Four uprights carry the top half of the cleaning robot: top plate, roof, two screens and the push handle. That makes 200 a year.

Take z from the floor, x and y from the middle of the body. Each upright is centred on x ±285, y ±255. It stands on a welded foot plate at z 293 and ends under the top plate at z 1017.4. On the rear pair, two flat cross bars are welded to the rear faces at y −270, from z 500 to 590 and from 923 to 997. Brackets for the screens meet all four at y ±240.

There is a water tank inboard, its wall at x 260, which bulges by up to 6 mm when full. The side skin's inner face is at x 328.

Staff push a dead robot with 300 N at z 977. Assume that the rear pair takes it alone.

Bars at y −270 and brackets at y −240 set a depth of 30 mm with flat faces, so I take square tube, 30 × 30 × 2 in S235. It spans x 270 to 300, which leaves 10 mm to the tank and more than its bulge.

The push decides whether 2 mm is enough. Each rear post gets 150 N, 684 mm above its foot: 103 N m on a modulus of about 1,870 mm³ is 55 MPa. As a free cantilever it would give 2.7 mm at the handle, and the top plate reduces that by tying it to the front pair.

The length is 724.4 mm, sawn square at both ends for welding. There are no holes: bars and brackets are welded on, so one plain length serves all four corners. It is powder-coated with the frame.

CAD program (build123d, mm):

```python
"""Post, upright about its own axis. Its lower end is at z = 0, which is 293 over the floor."""

import math
from build123d import *

UP = (0, 0, 1)
RIGHT = (1, 0, 0)
FORE = (0, 1, 0)
CUT = Mode.SUBTRACT
SHELL_Z, SHELL_TOP, SKIN = 280, 1025, 2
SHIM_T = 1.6
FLOOR_Z = SHELL_Z + SKIN
FLOOR_T = 5
FLOOR_TOP = FLOOR_Z + FLOOR_T
POST = 30
POST_WALL = 2
POST_R = 3
FOOT_T = 6
TOP_T = 4
TOP_Z = SHELL_TOP - SKIN - SHIM_T - TOP_T


def outline(*corners):
    """A face through corners (u, v) or (u, v, radius)."""
    edges, runs = [], []
    for before, corner, after in zip(corners[-1:] + corners[:-1], corners, corners[1:] + corners[:1]):
        p, r = Vector(*corner[:2]), sum(corner[2:])
        back, on = (Vector(*before[:2]) - p).normalized(), (Vector(*after[:2]) - p).normalized()
        half = math.radians(back.get_angle(on)) / 2
        runs.append((p + back * r / math.tan(half), p + on * r / math.tan(half)))
        if r:
            edges.append(Edge.make_three_point_arc(runs[-1][0], p + (back + on).normalized() * (r / math.sin(half) - r), runs[-1][1]))
    edges += [Edge.make_line(a[1], b[0]) for a, b in zip(runs, runs[1:] + runs[:1]) if (a[1] - b[0]).length > 1e-6]
    return Face(Wire.combine(edges)[0])


def oblong(u, v, r=0):
    return outline((u[0], v[0], r), (u[1], v[0], r), (u[1], v[1], r), (u[0], v[1], r))


def slab(axis, face, start, end, mode=Mode.ADD):
    """Extrudes a face along an axis; its (u, v) are (y, z), (x, z) or (x, y)."""
    plane, way = {"x": (Plane.YZ.offset(start), RIGHT), "y": (Plane.XZ.offset(-start), FORE), "z": (Plane.XY.offset(start), UP)}[axis]
    extrude(plane * face, end - start, dir=way, mode=mode)


def span(size, middle=0):
    return middle - size / 2, middle + size / 2


def box_tube(axis, size, wall, r, start, end):
    with BuildPart() as tube:
        slab(axis, oblong(span(size), span(size), r), start, end)
        slab(axis, oblong(span(size - 2 * wall), span(size - 2 * wall), r - wall), start, end, CUT)
    return tube.part


with BuildPart() as post:
    add(box_tube("z", POST, POST_WALL, POST_R, 0, TOP_Z - FLOOR_TOP - FOOT_T))

result = post.part
```
